A robot's cable bundle, 26 mm thick, comes down through the hollow turning axis and ends in a loop in the fixed base. A guide must make the bundle turn with the upper part as far as that loop.

Heights are above the robot's foot, radii from the turning axis.

- Fixing: two M6 threads, 20 mm apart, at radius 97 on a face at height 466.
- The fixed tube it hangs through has a 100 mm bore, 94 mm at its edge guard; its rim ends at height 461.
- Hold the bundle upright at heights 170 and 440, and level at radius 156, with its centre at height 118.
- Screw heads hang down to height 164 under the gearbox. The wall below is at radius 181.
- It turns 180° each way against tube and base.
- It is fitted from below, through the tube.
- Drag of the loop: about 50 N.
- Damp surroundings; 500 a year.

One strip of 6 mm steel, 40 mm wide, laser-cut and bent twice, does the job without a weld. Zinc plating suits the damp.

The upright web is 341 mm long and stands 30 mm off the axis. Its far corners lie at a radius of 41 mm, so it turns freely inside the edge guard's radius of 47 mm, with the bundle on its inner face. The upper foot is 77 mm long. At 77 x 40 mm it passes up through the bore during fitting, while the lower arm, 144 mm long, stays below. The foot clears the tube's rim by 5 mm.

The lower arm lies between heights 131 and 137, 27 mm under the screw heads, and the bundle is tied beneath it. Pairs of 6 x 8 mm slots take cable ties at the three holding places.

A drag of 50 N at the bundle's centre, 351 mm below the middle of the foot, twists the foot most, with 50 x 351 / 435 = 40 MPa, which is low. Bends and free corners are rounded to spare the cables.

The model, in build123d:

```python
"""Harness guide. x runs up the web from height 131, z along foot and arm from 30 off the turning axis."""

import math
from collections import namedtuple
from build123d import *

DRAFT = 1.5
STOCK = 3  # left on a casting wherever it is machined
LEAD = 1  # lead-in chamfer of seats and shafts
CLEAR = {3: 3.4, 4: 4.5, 5: 5.5, 6: 6.6, 8: 9, 10: 11, 12: 13.5, 14: 15.5, 16: 17.5, 20: 22, 24: 26}
X, Y, Z = Vector(1, 0, 0), Vector(0, 1, 0), Vector(0, 0, 1)
STANDING = (Align.CENTER, Align.CENTER, Align.MIN)
Spot = namedtuple("Spot", "name at up d hole high", defaults=(0, STOCK))  # a faced ring, from the open hole out to d
Spigot = namedtuple("Spigot", "name at up d deep rim")  # a round boss, cleared out to the diameter rim
Flat = namedtuple("Flat", "name start end up wide high")  # a straight cut with round ends
Groove = namedtuple("Groove", "name at up d wide deep")  # for an O-ring, in a face
Back = namedtuple("Back", "name at up d hole")  # a ring faced from behind, through its hole; here "up" points to the spindle
Holes = namedtuple("Holes", "name points up d deep tap thread pitch sink ream", defaults=(0, 0, 0, 0, False))


def polar(r, angle, z=0):
    return Vector(r * math.cos(math.radians(angle)), r * math.sin(math.radians(angle)), z)


def on(at, up=Z, x=None):
    return Location(Plane(at, x_dir=x, z_dir=up))


def belt(circles, inset=0):
    """The outline drawn anticlockwise round circles (x, y, r); a negative r is an inside corner."""
    rounds = [(Vector(x, y), r - inset) for x, y, r in circles]
    normals = []
    for (a, ra), (b, rb) in zip(rounds, rounds[1:] + rounds[:1]):
        normals.append(math.degrees(math.atan2(b.Y - a.Y, b.X - a.X) - math.acos((ra - rb) / (b - a).length)))
    edges = []
    for k, (centre, r) in enumerate(rounds):
        first, last = normals[k - 1], normals[k]
        sweep = (last - first) % 360 - 360 * (r < 0)
        if r:
            edges.append(Edge.make_three_point_arc(*(centre + polar(r, first + sweep * f) for f in (0, 0.5, 1))))
        onward, r_onward = rounds[(k + 1) % len(rounds)]
        edges.append(Edge.make_line(centre + polar(r, last), onward + polar(r_onward, last)))
    return Face(Wire(edges))


def slab(circles, z0, z1, edge=0, back=0, inset=0, draft=DRAFT):
    """A belt's outline, or one circle, drawn from z0 to z1 with draft; edge and back round its far and near rims."""
    with BuildPart() as part:
        with BuildSketch(Plane.XY.offset(z0)):
            if len(circles) == 1:
                with Locations(circles[0][:2]):
                    Circle(circles[0][2] - inset)
            else:
                add(belt(circles, inset))
        extrude(amount=abs(z1 - z0), taper=draft)
        if edge:
            fillet(part.faces().sort_by(Axis.Z)[-1].edges(), edge)
        if back:
            fillet(part.faces().sort_by(Axis.Z)[0].edges(), back)
        if z1 < z0:
            mirror(about=Plane.XY.offset(z0), mode=Mode.REPLACE)
    return part.part


def spun(points, rounded=0):
    """The outline (r, z) turned about z."""
    with BuildPart() as part:
        with BuildSketch(Plane.XZ) as outline:
            with BuildLine():
                Polyline(*points, close=True)
            make_face()
            if rounded:
                fillet([v for v in outline.vertices() if v.X > 0], rounded)
        revolve(axis=Axis.Z)
    return part.part


def tube(bore, d, z0, z1):
    return spun([(bore / 2, z0), (d / 2, z0), (d / 2, z1), (bore / 2, z1)])


def removed(cut):
    """The metal that one feature takes away."""
    if isinstance(cut, Holes):
        r, mouth = cut.d / 2, (cut.tap or cut.d) / 2
        top = [(cut.sink / 2, 1), (cut.sink / 2, 0), (mouth, mouth - cut.sink / 2)] if cut.sink else [(mouth, 1)]
        thread = [(mouth, -cut.thread), (r, -cut.thread)] if cut.tap else []
        hole = spun([(0, 1), *top, *thread, (r, -cut.deep), (0, -cut.deep - 0.6 * r)])
        return [on(point, cut.up) * hole for point in cut.points]
    if isinstance(cut, Flat):
        run = Vector(cut.end) - Vector(cut.start)
        return [on(cut.start, cut.up, run) * slab([(0, 0, cut.wide / 2), (run.length, 0, cut.wide / 2)], 0, cut.high + 1, draft=0)]
    r = cut.d / 2
    if isinstance(cut, Spot):
        shape = tube(0, cut.d, 0, cut.high + 1)
    elif isinstance(cut, Back):
        shape = tube(0, cut.d, -STOCK - 1, 0)
    elif isinstance(cut, Groove):
        shape = tube(cut.d - cut.wide, cut.d + cut.wide, -cut.deep, 1)
    elif isinstance(cut, Spigot):
        shape = spun([(r - LEAD, 0), (r, -LEAD), (r, -cut.deep), (cut.rim / 2, -cut.deep), (cut.rim / 2, 0)])
    else:
        shape = spun([(0, 0), *([(r + cut.lead, 0)] if cut.lead else []), (r, -cut.lead), (r, -cut.deep), (0, -cut.deep)])
    return [on(cut.at, cut.up) * shape]


def machine(cuts):
    """Takes the features out of the part that is being built; those that lie apart go together."""
    rounds = []
    for shapes in map(removed, cuts):
        rooms = [shape.bounding_box(optimal=False).add(1) for shape in shapes]
        turn = max((k + 1 for k, taken in enumerate(rounds) if any(a.overlaps(b) for a in rooms for _, b in taken)), default=0)
        rounds += [[]] * (turn == len(rounds))
        rounds[turn] += zip(shapes, rooms)
    for taken in rounds:
        add([shape for shape, _ in taken], mode=Mode.SUBTRACT, clean=False)


GUIDE_SEAT = Vector(0, -97, 466)  # of the harness guide
GUIDE_SCREWS = [GUIDE_SEAT + X * x for x in (-10, 10)]
STRIP_THICK = 6
STRIP_BEND = 6
TIE_SLOT = (6, 8)
TIE_PITCH = 16


def tie_slots():
    with BuildPart() as slots:
        with GridLocations(TIE_PITCH, 0, 2, 1):
            Box(*TIE_SLOT, STRIP_THICK, align=STANDING)
    return slots.part


GUIDE_WIDE, GUIDE_OFF, GUIDE_LOW, GUIDE_TIES = 40, 30, 131, (440, 170)  # the web's distance from the turning axis, and heights above the robot's foot
LOOP_R = 156
GUIDE_LONG, GUIDE_FOOT, GUIDE_ARM = GUIDE_SEAT.Z + STRIP_THICK - GUIDE_LOW, 10 - GUIDE_SEAT.Y - GUIDE_OFF, LOOP_R + 18 - GUIDE_OFF
GUIDE_HOLES = [Holes("screws", [Vector(GUIDE_LONG, -p.X, -p.Y - GUIDE_OFF) for p in GUIDE_SCREWS], X, CLEAR[6], STRIP_THICK + 1)]

with BuildPart() as guide:
    with BuildSketch(Plane.XZ) as side:
        inner = GUIDE_LONG - STRIP_THICK
        Polygon((0, 0), (GUIDE_LONG, 0), (GUIDE_LONG, GUIDE_FOOT), (inner, GUIDE_FOOT), (inner, STRIP_THICK), (STRIP_THICK, STRIP_THICK), (STRIP_THICK, GUIDE_ARM), (0, GUIDE_ARM), align=None)
        fillet(side.vertices().group_by(Axis.Y)[1], STRIP_BEND)
        fillet(side.vertices().group_by(Axis.Y)[0], STRIP_BEND + STRIP_THICK)
    extrude(amount=GUIDE_WIDE / 2, both=True)
    fillet(guide.edges().filter_by(Axis.X).filter_by_position(Axis.Z, GUIDE_FOOT - 1, GUIDE_ARM + 1), STRIP_BEND)
    add([*(on(X * (z - GUIDE_LOW), Z, Y) * tie_slots() for z in GUIDE_TIES), on(Z * (LOOP_R - GUIDE_OFF), X, Z) * tie_slots()], mode=Mode.SUBTRACT)
    machine(GUIDE_HOLES)

result = guide.part
```
